We need a tray that catches spills under the pan of a laboratory balance. It lies loose on a flat plastic deck and lifts off without tools for washing or the autoclave.

Datum: deck surface, at the pan's middle.
- Four collars rise from the deck at x and y ±78.5 mm. Their feet are 22 mm across and 1 mm high, and should locate the tray.
- Rubber caps 22 mm across stand above the collars; the tray must lift over them.
- The pan is 182 mm square, with its skirt's edge 4 mm above the deck and its top at 17 mm. In use the edge sinks by up to 2.7 mm and must touch nothing.
- When someone leans on the pan's edge, with 300 N, it should land on the tray, which passes the load to the deck.

Keep the tray below the pan's top, so that wide vessels can overhang. 4,000 a year.

Autoclaving and ethanol point to stainless 304. At 4,000 a year a laser blank with four brake bends avoids a drawing tool.

The sheet is 1 mm thick, which leaves 3 mm under the pan's edge: more than the 2.7 mm it sinks, and a firm landing beyond that. The floor lies flat on the deck, so a leaning hand only squeezes it.

Four 23 mm holes pass the caps and locate on the 22 mm collar feet with 0.5 mm all round.

The flanges make the tray 191 mm wide and reach 11.4 mm above the deck, so they overlap the pan's skirt by 7.4 mm and stay under its top. They are bent to 94 degrees, leaning inward, and still clear the skirt by 2.8 mm when centred.

The corners stay open, as bending needs. A big spill can escape there; that is the price of having no drawn corners. Even a small spill can seep through the holes, since their edges lie flush with the collar feet and nothing closes the 0.5 mm gap. So the tray catches splashes but doesn't hold standing liquid: after a spill, lift it off and wipe the deck too. Cut edges are rounded to 0.3 mm for the hands that wash it, and so are the short ones at the ends of the bends: left sharp, these would meet a hand at the open corners with edges up to 3.3 mm long. So that the rounding runs past the bends unbroken, the flanges begin to taper 1.5 mm beyond them, the floor's corners stop 1.5 mm short of them, and the outline turns in radii there.

The part in FreeCAD (millimetres):

```python
"""Shield."""

import FreeCAD as App
import Part
from FreeCAD import Vector

EDGE_BREAK = 0.3  # on cut sheet that a hand meets


def both(x, y):
    return [(-x, y), (x, y)]


SHIELD, SHIELD_T, SHIELD_ANGLE = 191, 1, 94
FLANGE_ROOT, FLANGE_TIP, FLANGE_H = 175, 164, 9.3
BEND_LAND = 1.5  # the outline runs straight past a bend's ends, and turns only this far from them
POST_AT = 78.5
POSTS = both(POST_AT, -POST_AT) + both(POST_AT, POST_AT)
SHIELD_HOLE = 23

X, Z = Vector(1, 0, 0), Vector(0, 0, 1)


def polygon(points):
    """A face through points."""
    return Part.Face(Part.makePolygon(points + points[:1]))


def shield_sheet():
    half = SHIELD / 2 - 2 * SHIELD_T
    root, tip = FLANGE_ROOT / 2, FLANGE_TIP / 2

    # The bend, then the flat of the flange, drawn level and turned up about the bend
    bend = Vector(0, half, 2 * SHIELD_T)
    flange = polygon([
        Vector(-root, half, 0),
        Vector(root, half, 0),
        Vector(root, half, SHIELD_T),
        Vector(-root, half, SHIELD_T),
    ]).revolve(bend, X, SHIELD_ANGLE)
    flat = polygon([
        Vector(root, half, 0),
        Vector(root, half + BEND_LAND, 0),
        Vector(tip, half + FLANGE_H, 0),
        Vector(-tip, half + FLANGE_H, 0),
        Vector(-root, half + BEND_LAND, 0),
        Vector(-root, half, 0),
    ]).extrude(Vector(0, 0, SHIELD_T))
    corners = [e for e in flat.Edges
               if e.Length < 2 * SHIELD_T and e.CenterOfMass.y > half + SHIELD_T]
    flat = flat.makeFillet(3, corners)
    flange = flange.fuse(flat.rotated(bend, X, SHIELD_ANGLE))

    # The floor's corners stop short of the bends, and meet the lands before them in a small radius
    edge = half - BEND_LAND
    shield = Part.makeBox(2 * edge, 2 * edge, SHIELD_T, Vector(-edge, -edge, 0))
    corners = [e for e in shield.Edges if e.Length < 2 * SHIELD_T]
    shield = shield.makeFillet(edge - root, corners)
    lands = [Part.makeBox(2 * x, 2 * y, SHIELD_T, Vector(-x, -y, 0)) for x, y in ((root, half), (half, root))]
    shield = shield.multiFuse(lands).removeSplitter().Solids[0]
    inner = [e for e in shield.Edges if e.Length < 2 * SHIELD_T
             and max(abs(e.CenterOfMass.x), abs(e.CenterOfMass.y)) < half - SHIELD_T]
    shield = shield.makeFillet(BEND_LAND / 2, inner)
    for x, y in POSTS:
        shield = shield.cut(Part.makeCylinder(SHIELD_HOLE / 2, SHIELD_T, Vector(x, y, 0)))
    flanges = [flange.rotated(Vector(0, 0, 0), Z, 90 * i) for i in range(4)]
    return shield.multiFuse(flanges).removeSplitter().Solids[0]


sheet = shield_sheet()
t = SHIELD_T

# All long edges but the smooth ones along the bends, which are as long as the flange's root.
# The outline has no kinks, so the rounding runs on along the short edges between, round the bends' ends too
ridges = [e for e in sheet.Edges if e.Length > 4 * t and abs(e.Length - FLANGE_ROOT) > 0.01]

result = sheet.makeFillet(EDGE_BREAK, ridges)
Part.show(result)
```
